People hit an emergency stop hard. On this serving robot the button sits in a plastic housing at the back, and this part must carry the blow to the steel deck above.
- Datum: the deck's underside and the inner face of the housing's 2.5 mm wall, which is upright.
- Button: 22 mm panel type, axis level, 23.2 mm below the deck, on the robot's middle line.
- Deck: two M4 threads, 35.5 mm in from the wall's face and 39 mm each side of the middle.
- Cables drop through a deck slot 12.5 mm in from the wall's face; it is 56 mm long, across the robot, and must stay free.
- Blow: 250 N along the button's axis.
- Indoors, 2,000 a year.

The blow should pass through steel, because a thin plastic wall alone would flex and in time crack. An angle of 3.04 mm S235, laser-cut, bent and zinc plated, does this. Its upright lies flat behind the housing wall, so the button's nut clamps both together through a 22.3 mm hole.

The cable slot decides the outline. A full-width foot would cover it, so the upright ends in two legs, each 16 mm wide, that start 31 mm from the middle. Leads pass between them, and each leg's foot takes one M4 screw.

The legs bend under the blow: 250 × 23.2 = 5,800 N mm on two sections that are worth 35.4 mm³ together at the screw holes, or 164 MPa against 235. Below the legs the plate is 94 mm wide, which spreads the nut's grip over the plastic.

CAD program (CadQuery, mm):

```python
"""Stop bracket. Takes a blow on the stop button into the deck; its two legs stand beside the cables from the deck's slot.

Drawn where it sits in the robot: x forward, z up from the floor, y = 0 on the middle line.
The deck's underside is z = 319.24, and the inner face of the housing's wall is x = -261.5.
"""

import cadquery as cq

T30 = 3.04
T48 = 4.76
CLEAR = {3: 3.4, 4: 4.5, 5: 5.5, 6: 6.6, 8: 9}  # ISO 273 clearance holes
THIN = 2.5
DECK_TOP = 324
DECK_Z = DECK_TOP - T48
STOP_X = 264
STOP_Z = 296
STOP_SCREWS = [(-226, -39), (-226, 39)]

back, half = THIN - STOP_X, STOP_SCREWS[1][1] + 8
front, bottom = STOP_SCREWS[0][0] + 8, STOP_Z - 20

bracket = (
    cq.Workplane("XZ")
    .polyline([
        (front, DECK_Z),
        (back, DECK_Z),
        (back, bottom),
        (back + T30, bottom),
        (back + T30, DECK_Z - T30),
        (front, DECK_Z - T30),
    ])
    .close()
    .extrude(half, both=True)
    .edges(cq.selectors.NearestToPointSelector((back, 0, DECK_Z)))
    .fillet(2 * T30)
    .edges(cq.selectors.NearestToPointSelector((back + T30, 0, DECK_Z - T30)))
    .fillet(T30)
    .edges("|X and <Z")
    .fillet(8)
)

# the gap between the legs
gap = (
    cq.Workplane("XY", origin=(-300, 0, STOP_Z + 15))
    .box(300, 2 * (half - 16), DECK_TOP - STOP_Z - 15, centered=(False, True, False))
    .edges("|X and <Z")
    .fillet(2)
)
button = cq.Workplane("YZ", origin=(back, 0, STOP_Z)).circle(22.3 / 2).extrude(T30)
screws = (
    cq.Workplane("XY", origin=(0, 0, DECK_Z - T30))
    .pushPoints(STOP_SCREWS)
    .circle(CLEAR[4] / 2)
    .extrude(T30)
)

result = bracket.cut(gap).cut(button).cut(screws)
```
